A robot's base motor drives a hollow shaft through one pair of spur gears. You have the larger gear, 3,000 a year.

The pinion has 37 teeth of module 2.5, and its axis is 190 mm from yours. Take heights from the shoulder on the hollow shaft. The pinion's teeth span 3 to 32. Your seat on the shaft is 110.02 in diameter and 31 high, with a key of 10 × 6 × 28 that stands out 2.5. The shoulder is solid up to 127 across.

Three planet gears turn just below, with their upper faces at -2, and your gear reaches out over them. The housing leaves a radius of 152 and a ceiling at 35.

The pinion delivers 85 N m at peak, in grease. Tooth flanks can't be ground here.

A distance of 190 at module 2.5 makes 152 teeth in all, so the wheel has 115. Its tips reach a radius of 146.25, nearly 6 inside the housing.

The teeth are 24 wide, from 6 to 30, within the pinion's width at both ends. A hub of 126 lifts them off the shoulder, which leaves 8 above the planets. The hub stays inside the solid part of the shoulder.

The wheel is turned from 16MnCr5, hobbed, keyseated and case-hardened, and its bore is ground to 110, a press of 0.02 on the seat. A wheel this large grows and goes oval in the quench, and the flanks aren't ground afterwards. Each tooth is therefore cut 0.19 thin. The body is a plain disc of about 10 kg.

The part in CadQuery (millimetres):

```python
"""J1 wheel. Heights count from the underside of the robot's base, which puts the shaft's shoulder at 345."""

import math
import cadquery as cq

LEAD = 0.5  # lead-in chamfers
LARGE_KEY = (10, 6, 28)  # the low form of DIN 6885-3, which leaves the tubes a wall
KEY_DEPTH = {5: 3, 6: 3.5, 7: 4, 8: 5}  # in the shaft, by height
BACKLASH, QUENCH_ALLOWANCE = 0.02, 0.001

module, teeth = 2.5, 115
band = (351, 375)
hub_d = 126
bore = (110, 345, 375)  # diameter, from, to


def polar(r, angle):
    return r * math.cos(math.radians(angle)), r * math.sin(math.radians(angle))


def keyway_top(key, d):
    return d / 2 + key[1] - KEY_DEPTH[key[1]] + 0.2


def half_tooth(module, teeth, r, backlash=BACKLASH):
    """Half the angle that a 20 degree involute tooth spans at a radius."""
    pitch_r, pressure = module * teeth / 2, math.radians(20)
    roll = math.acos(min(pitch_r * math.cos(pressure) / r, 1))
    return math.degrees((math.pi / 2 - backlash) / teeth + math.tan(pressure) - pressure - math.tan(roll) + roll)


def toothed(module, teeth, start, end, backlash=BACKLASH):
    """A spur gear's body, with a tooth on +x."""
    root, tip = module * (teeth / 2 - 1.25), module * (teeth / 2 + 1)
    middle = 0.6 * root + 0.4 * tip

    def at(r, side, tooth):
        return polar(r, 360 * tooth / teeth + side * half_tooth(module, teeth, r, backlash))

    profile = cq.Workplane("XY", origin=(0, 0, start)).moveTo(*at(root, -1, 0))
    for k in range(teeth):
        if k:
            profile = profile.lineTo(*at(root, -1, k))
        profile = (
            profile.threePointArc(at(middle, -1, k), at(tip, -1, k))
            .lineTo(*at(tip, 1, k))
            .threePointArc(at(middle, 1, k), at(root, 1, k))
        )
    return profile.close().extrude(end - start)


# each tooth of a spur gear that is quenched is thinned, in modules
thinning = BACKLASH + QUENCH_ALLOWANCE * teeth / 2

bore_d, bottom, top = bore
hub = cq.Workplane("XY", origin=(0, 0, bottom)).circle(hub_d / 2).extrude(band[0] - bottom)
shaft = cq.Workplane("XY", origin=(0, 0, bottom)).circle(bore_d / 2).extrude(top - bottom)

piece = toothed(module, teeth, *band, thinning).union(hub).cut(shaft)
piece = piece.faces("<Z").edges().chamfer(LEAD)
piece = piece.faces(">Z").edges(cq.selectors.NearestToPointSelector((0, 0, top))).chamfer(LEAD)

keyway = cq.Workplane("XY", origin=(0, 0, bottom)).box(
    keyway_top(LARGE_KEY, bore_d), LARGE_KEY[0], top - bottom, centered=(False, True, False)
)

result = piece.cut(keyway)
```
